Design the magnetic ring of a 1000/5 A measuring transformer, class 0.5 at 50 Hz, which carries 199 secondary turns and must induce 3.75 V at rated current, yet saturate below five times that current to protect the meter. About the ring's axis and mid-plane, the room left inside the insulation and winding runs from 57.8 to 65.5 mm radius and 13.1 mm to each side, of which a plastic collar on each end face, under the wrap, takes 1.4 mm. It works indoors in a closed switchboard; 30,000 are made a year.

Accuracy asks for little magnetising current, so the ring has no air gap: it is one uncut spiral of 0.27 mm grain-oriented strip, with the flux along the rolling direction. The end is welded, and a stress-relief anneal restores what winding takes from the steel.

The section is 6.2 mm deep and 22 mm wide, on a bore of 116.8 mm. Most of the area comes from width, because the room is narrow radially. At 96% fill it holds 131 mm² of steel, and B = 3.75 / (4.44 x 50 x 199 x 0.000131) = 0.65 T.

At five times the current the flux density would have to reach 3.2 T. The steel gives up near 2 T, so the meter is protected. A section much over 200 mm² would lose that protection. The outside diameter is 129.2 mm, inside the 131 mm available.

The part in build123d (millimetres):

```python
"""Core."""

from build123d import *

CORE_R = 61.5
CORE_BUILD = 6.2
CORE_W = 22

with BuildPart() as core:
    Cylinder(CORE_R + CORE_BUILD / 2, CORE_W)
    Hole(CORE_R - CORE_BUILD / 2)

result = core.part
```
